Two of these members, 600 a year, close the ends of a cargo hexacopter's frame; measure from the member's centre, with x across the aircraft, y outward and z up. The side members' shoulders stand at x = ±152 mm and push plugs 35.6 wide, 55.6 high and 40 long into its ends, with M5 threads above and below at x = ±122 and ±142, y = ±9, while a saddle with a 60.4 mm gap grips its middle by M5 bolts at (±32, ±13) and carries an arm whose rotor lifts 363 N at y = 941. Arm leads pass a grommet for a 36 mm hole in the outer face, battery leads rise through a 44 x 24 opening in the saddle's top, and M4 screws come down from above at (±69.5, ±9) and (±52, 0).

The rotor twists this beam: 363 N x 0.941 m = 342 N m, half to each end. A closed section suits that, so I take 6061-T6 rectangular tube, 40 x 60 x 2 mm. Its shear stress is 171 N m / (2 x 2,204 mm² x 2 mm) = 19 MPa.

The tube is sawn to 303 mm, drilled and milled. Each end stops 0.5 mm short of its shoulder, so a jig sets the frame's width and not the saw. The 36 x 56 mm inside leaves 0.2 mm round each plug for epoxy, which goes in through 3 mm ports at x = ±132, above and below.

The 36 mm hole pierces only the outer wall and the 44 x 24 window only the top. A 2 mm wall holds too little M4 thread, so the six upper screws get 6 mm holes for blind rivet nuts.

CAD program (build123d, mm):

```python
"""Cross beam."""

from build123d import *

BASE_BORE = 36
BEAM_W, BEAM_H, BEAM_WALL = 40, 60, 2
BEAM_X = 172
CROSS_Y = 264
BEAM_IN = BEAM_X - BEAM_W / 2
CROSS_SCREWS = [(x, CROSS_Y + y) for x in (122, 142) for y in (-9, 9)]
CROSS_PORT = (132, CROSS_Y)
PORT_D = 3
BEAM_SHORT = 0.5  # a sawn end stops short of the corner's shoulder, so that the jig sets the frame's size
SADDLE_BOLTS = [(x, CROSS_Y + y) for x in (-32, 32) for y in (-13, 13)]
LEAD_WINDOW = (44, 24)
SOCKET_LEG_X = 52
SHELL_SCREW_X = 69.5
SHELL_SCREWS = [(x, CROSS_Y + y) for x in (-SHELL_SCREW_X, SHELL_SCREW_X) for y in (-9, 9)]
CLEAR = {3: 3.4, 4: 4.5, 5: 5.5, 6: 6.6, 8: 9.0}
RIVET_NUT_HOLE = 6
Y = Vector(0, 1, 0)
Z = Vector(0, 0, 1)
UP = (Align.CENTER, Align.CENTER, Align.MIN)


def rod(d, length, along, *points, mode=Mode.ADD):
    with Locations(*[Plane(p, z_dir=along).location for p in points]):
        Cylinder(d / 2, length, align=UP, mode=mode)


def drill(d, depth, along, *points):
    rod(d, depth, along, *points, mode=Mode.SUBTRACT)


def beam(plane, half):
    with BuildPart() as tube:
        with BuildSketch(plane):
            RectangleRounded(BEAM_W, BEAM_H, 1)
            Rectangle(BEAM_W - 2 * BEAM_WALL, BEAM_H - 2 * BEAM_WALL, mode=Mode.SUBTRACT)
        extrude(amount=half, both=True)
    return tube.part


with BuildPart() as part:
    add(beam(Plane.YZ, BEAM_IN - BEAM_SHORT))
    drill(BASE_BORE, BEAM_WALL, -Y, (0, BEAM_W / 2, 0))
    with BuildSketch():
        RectangleRounded(*LEAD_WINDOW, 6)
    extrude(amount=BEAM_H, mode=Mode.SUBTRACT)
    drill(CLEAR[5], BEAM_H, -Z, *[(x, y - CROSS_Y, BEAM_H / 2) for x, y in SADDLE_BOLTS], *[(side * x, y - CROSS_Y, BEAM_H / 2) for x, y in CROSS_SCREWS for side in (-1, 1)])
    drill(PORT_D, BEAM_H, -Z, *[(side * CROSS_PORT[0], CROSS_PORT[1] - CROSS_Y, BEAM_H / 2) for side in (-1, 1)])
    drill(RIVET_NUT_HOLE, BEAM_WALL, -Z, *[(x, y - CROSS_Y, BEAM_H / 2) for x, y in SHELL_SCREWS], *[(side * SOCKET_LEG_X, 0, BEAM_H / 2) for side in (-1, 1)])

result = part.part
```
